- Large lit push button in the crown of a toy robot's head. A child may press it anywhere, and 4 N must be enough.
- Datum: the head's middle, on the seam between face and back; x sideways, z up, y back.
- It stands in a window up to 53.7 mm wide, from y = −34 to the seam, in a skin 2 mm thick that must keep it from coming out.
- Behind the window an upright circuit board, 1.6 mm thick, ends in a tongue 18 mm wide, from z = 8 to 35. Its back face is at y = −14.
- Switch plunger: top at z = 28.45, y = −10. It clicks at 1.6 N after 0.25 mm and must not take a hard press.
- A coil spring stands on the plunger: 3.2 mm outside, 0.4 mm wire, 6.3 mm long free and 6 mm as fitted, 1.9 N/mm.
- A 3 mm lamp on the board's front at z = 32.2 shines through the button.
- Indoors; 100,000 a year.

A press at the edge, 25 mm off the middle, would tilt a button held only by its window. So two channels run on the edges of the board's tongue, engaged over about 24 mm. Pressed there, they jam only if friction exceeds 24 / (2 × 25) = 0.48. But a press at a rear corner is also about 13 mm behind the board, and jams them above 24 / (2 × 38) = 0.32. Dry PC on the board can reach 0.35 or more, so the tongue's edges must be greased on all sides, with a silicone grease that PC bears. With friction 0.15, a corner press then needs 1.6 / (1 − 0.3 × 38 / 24) = 3.0 N, within the 4 N.

The channels are 1.75 mm wide at the top, on the 1.6 mm board, and their draft opens them to 2.2 mm at the foot. They reach about 2 mm over the board. After 1.5 mm of travel they land on the tongue's top. By then the spring gives only 3 N, and the board takes the rest of a hard press.

A stem comes down to the spring, and its 2.44 mm spigot grips the end coil, so the spring can't drop out at assembly. A flange reaches about 1.2 mm under the skin and keeps the button in.

It is translucent amber PC, injection moulded and hollow, with walls about 1.6 mm, so the lamp lights it from inside. A small dome lies over the lamp.

The part in build123d (millimetres):

```python
"""Crest."""

import functools
import math
from build123d import *

WALL = 2
DRAFT = 0.8
FIT = 0.15  # between mouldings that lie on one another
SEAM_LEAD = 3  # a shell's widest line lies this far beyond its seam, which gives the rim its draft
HEAD_FULLNESS = 2.3
HEAD_ROWS = ((-40.9, 4, 4), (-39.8, 19, 18.5), (-38.3, 28, 27), (-35.6, 34.5, 32), (-29, 40.2, 35.4), (-19, 44.1, 37.8), (-5, 45.6, 39),
             (8, 44.8, 38.2), (19, 41, 34.5), (29, 33, 27), (35, 24, 19.5), (38.5, 12.5, 10), (39.3, 4, 3.5))
HEAD_BOARD_Y = -14
HEAD_BOARD_T = 1.6
HEAD_BOARD_TOP, TONGUE_X, TONGUE_FOOT = 35, 9, 8  # the crest slides on the edges of the board's tongue
CREST_PLAN = [(7.2, -33.9, 1), (9.6, -29.2), (18.6, -27, 2), (26.2, -13, 3), (26.6, -0.3)]  # (x, y)
CREST_BLOCK = [(6.9, -33.9, 10), (6.6, -33.5, 25.7), (15.4, -14, 10), (11, -22, 38.8), (15.2, -13, 40), (5, -11, 43),
               (15.4, -0.7, 10), (15.2, -1.2, 39.8), (5, -1.2, 42)]
CREST_HOLLOW = [(5.7, -32.4, 11), (5.5, -32, 25), (13.8, -13.6, 11), (9.9, -21, 37.3), (13.6, -12.6, 38.6), (4.7, -10.8, 41.3),
                (13.8, -2.2, 11), (13.6, -2.7, 38.4), (4.7, -2.7, 40.4)]
CREST_PAD = [(4.3, -33.2), (4.6, -30.2, 0.8), (7.5, -30.2), (6.4, -33.2)]  # (x, y), like the next three
CREST_ARCH = [(0, -23.1, 6), (4, -23.7, 2), (5.1, -27.4, 0.8), (8.4, -27.4), (8.6, -26.7), (5.7, -26.7), (4.6, -23, 2.4), (0, -22.4, 7)]
CREST_SPINE = [(0, -21.6), (1.1, -17), (1.1, -3)]
CREST_PANEL = [(10, -25.6), (15.8, -25.2), (17, -20.2, 1), (21.4, -18), (24.4, -12), (24.8, -2), (10, -2)]
CREST_WING = 2.4
CREST_FLANGE = 1.5
CREST_FOOT = 18.6
CREST_UNDER = -WALL - FIT - 1.4  # how far its flange lies under the head's outside
BUTTON_Y = HEAD_BOARD_Y + 4
BUTTON_Z = 22.6
BUTTON_TOP = BUTTON_Z + 5.85  # PTS645VM58
CREST_TRAVEL = 1.5
CREST_SPRING_D = 3.2
CREST_SPRING_WIRE = 0.4
CREST_SPRING_L = 6
GUIDE_WALL, GUIDE_GRIP = 1.6, 2.2  # the crest's two channels, and how far they reach over the board


def whole(half):
    """A symmetric outline, or set of corners, from its +x side."""
    return [*half, *((-p[0], *p[1:]) for p in reversed(half) if p[0])]


def pair(outline):
    """An outline and its mirror image."""
    return [outline, [(-p[0], *p[1:]) for p in outline]]


def rectangle(u, v, width, height, radius=0):
    return [(u + i * width / 2, v + j * height / 2, radius) for i, j in ((1, -1), (1, 1), (-1, 1), (-1, -1))]


def polar(radius, angle, about=(0, 0)):
    return about[0] + radius * math.cos(math.radians(angle)), about[1] + radius * math.sin(math.radians(angle))


def profile(outline, inset=0):
    """The face inside an outline, with every side moved inward by inset."""
    corners = [Vector(p[0], p[1]) for p in outline]
    sense = math.copysign(1, sum(a.cross(b).Z for a, b in zip(corners, corners[1:] + corners[:1])))
    turns = []
    for k, corner in enumerate(corners):
        come, go = (corner - corners[k - 1]).normalized(), (corners[(k + 1) % len(corners)] - corner).normalized()
        corner += Vector(0, 0, sense).cross(come + go) * (inset / (1 + come.dot(go)))
        radius = outline[k][2] if len(outline[k]) > 2 else 0
        radius = radius and max(radius - inset * sense * math.copysign(1, come.cross(go).Z), 0.1)
        reach = radius * math.tan(math.radians(come.get_angle(go)) / 2)
        turns.append((corner - come * reach, come, corner + go * reach, radius))
    edges = []
    for k, (start, come, end, radius) in enumerate(turns):
        edges.append(Edge.make_line(turns[k - 1][2], start))
        if radius:
            edges.append(Edge.make_tangent_arc(start, come, end))
    return Face(Wire(edges))


def across(y):
    """The sketch plane at y: its x is X, its y is Z, and it faces the front."""
    return Plane.XZ.offset(-y)


def tapered(outline, planes, length, draft, inset, mode):
    lean = abs(length) * math.tan(math.radians(draft))
    return loft([plane * profile(outline, inset + k * lean) for k, plane in enumerate(planes)], ruled=True, mode=mode)


def pad(outline, y0, y1, draft=DRAFT, inset=0, mode=Mode.ADD):
    """An (x, z) outline drawn along Y; it narrows toward y1."""
    return tapered(outline, (across(y0), across(y1)), y1 - y0, draft, inset, mode)


def rise(outline, z0, z1, draft=DRAFT, inset=0, mode=Mode.ADD):
    """An (x, y) outline drawn along Z; it narrows toward z1."""
    return tapered(outline, (Plane.XY.offset(z0), Plane.XY.offset(z1)), z1 - z0, draft, inset, mode)


def rod(start, end, d, draft=0.0, mode=Mode.ADD):
    """A round post or hole, d across at start; it narrows toward end."""
    way = Vector(end) - Vector(start)
    plane, lean = Plane(start, z_dir=way), way.length * math.tan(math.radians(draft))
    add(Solid.make_cone(d / 2, d / 2 - lean, way.length, plane) if draft else Solid.make_cylinder(d / 2, way.length, plane), mode=mode)


def peg(start, end, d, draft=0.0):
    """A round peg with a lead-in at its end."""
    neck = Vector(end) - (Vector(end) - Vector(start)).normalized() * 0.4
    rod(start, neck, d, draft)
    rod(neck, end, d - 2 * (neck - Vector(start)).length * math.tan(math.radians(draft)), 40)


def dome(at, way, d, height, depth=1.0):
    """A round boss: a cap d across and height high on a stem that reaches depth back from at."""
    radius = (d * d / 4 + height * height) / (2 * height)
    plane = Plane(at, x_dir=way, z_dir=(1, 0, 0))
    edges = [Edge.make_tangent_arc((height, 0), (0, 1), polar(radius, math.degrees(math.asin(d / 2 / radius)), (height - radius, 0))),
             Edge.make_line((0, d / 2), (-depth, d / 2 + depth)), Edge.make_line((-depth, d / 2 + depth), (-depth, 0)), Edge.make_line((-depth, 0), (height, 0))]
    revolve(plane * Face(Wire(edges)), Axis(at, way))


def facets(corners, mode=Mode.ADD):
    ConvexPolyhedron(corners, mode=mode)


@functools.cache
def stations(rows, count):
    """(z, half width, depth) and their slopes at even steps on a fair curve through the rows."""
    curve = Edge.make_spline(list(rows))
    return [(curve.position_at(k / (count - 1)), curve.tangent_at(k / (count - 1))) for k in range(count)]


def grown(station, grow):
    """A station moved square to the surface."""
    (z, width, depth), (up, wider, deeper) = station
    slope = (wider + deeper) / 2
    drop = grow * slope / math.hypot(up, slope)
    return z - drop, width + (grow * math.hypot(up, wider) - drop * wider) / up, depth + (grow * math.hypot(up, deeper) - drop * deeper) / up


def hoop(z, width, front, back, fullness, skew=0.0, count=28):
    """A level section: fullness 2 is an ellipse, 3 is nearly a rounded box."""
    points = []
    for k in range(count):
        s, c = math.sin(2 * math.pi * k / count), math.cos(2 * math.pi * k / count)
        r = (abs(s) ** fullness + abs(c) ** fullness) ** (-1 / fullness)
        points.append(((width + skew * r * s) * r * s, (back - front) / 2 + (back + front) / 2 * r * c, z))
    return Wire([Edge.make_spline(points, periodic=True, parameters=list(range(count + 1)))])


def shell_body(levels, fullness):
    return Solid.make_loft([hoop(z, width, depth, depth + 2 * SEAM_LEAD, fullness) for z, width, depth in levels])


@functools.cache
def head_body(grow=0.0):
    return shell_body([grown(s, grow) for s in stations(HEAD_ROWS, 24)], HEAD_FULLNESS)


def relief(body, outlines, draw=pad, start=1, end=-45, draft=0.6, inset=0):
    """What lies of a body behind some outlines."""
    with BuildPart() as panels:
        for outline in outlines:
            draw(outline, start, end, draft, inset)
        add(body, mode=Mode.INTERSECT)
    return panels.part


def crest_guides(block):
    """Two channels that run on the edges of the head board's tongue, and land on its top to spare the switch."""
    y, gap, stop = HEAD_BOARD_Y - HEAD_BOARD_T / 2, HEAD_BOARD_T + FIT, HEAD_BOARD_TOP + CREST_TRAVEL
    inner, floor, foot = TONGUE_X - GUIDE_GRIP, TONGUE_X + FIT, TONGUE_FOOT + CREST_TRAVEL + 1.2
    with BuildPart() as guides:
        for outline in pair(rectangle((inner + floor + GUIDE_WALL) / 2, y, floor + GUIDE_WALL - inner, gap + 2 * GUIDE_WALL)):
            rise(outline, 42, foot, 0.5)
        rise(rectangle(0, y, 2 * floor, gap), stop, foot - 1, -0.5, mode=Mode.SUBTRACT)
        add(Pos(0, 0, -0.5) * block, mode=Mode.INTERSECT)
    return guides.part


plan, wings, under = whole(CREST_PLAN), whole(CREST_PLAN[1:]), -WALL - FIT
with BuildPart() as hollow:
    add(relief(head_body(CREST_WING - 1.6), [wings], rise, 10, 50, 0.5, 1.4))
    facets(whole(CREST_HOLLOW))
with BuildPart() as block:
    facets(whole(CREST_BLOCK))
with BuildPart() as crest:
    add(relief(head_body(CREST_WING), [wings], rise, 10, 50, 0.5, -0.15))
    add(relief(head_body(CREST_WING + 0.35), pair(CREST_PANEL), rise, 10, 50, 0))
    add([block.part, relief(Pos(0, 0, 0.6) * block.part, [*pair(CREST_PAD), whole(CREST_ARCH), whole(CREST_SPINE)], rise, 20, 50, 0)])
    dome((0, -26, 34.6), (0, -0.75, 0.66), 7.4, 1, 0.6)  # over the lamp
    add(relief(head_body(under), [plan], rise, 8, 50, 0, -CREST_FLANGE))  # flange
    add(head_body(CREST_UNDER), mode=Mode.SUBTRACT)
    add(hollow.part, mode=Mode.SUBTRACT)
    split(bisect_by=Plane.XY.offset(CREST_FOOT))
    seat = BUTTON_TOP + CREST_SPRING_L  # stem and spigot for the spring
    rod((0, BUTTON_Y, seat), (0, BUTTON_Y, 41.8), CREST_SPRING_D + 0.2, -0.5)
    peg((0, BUTTON_Y, seat), (0, BUTTON_Y, seat - 4), CREST_SPRING_D - 2 * CREST_SPRING_WIRE + 0.04, 1)  # grips its end coil
    add(crest_guides(block.part))

result = crest.part
```
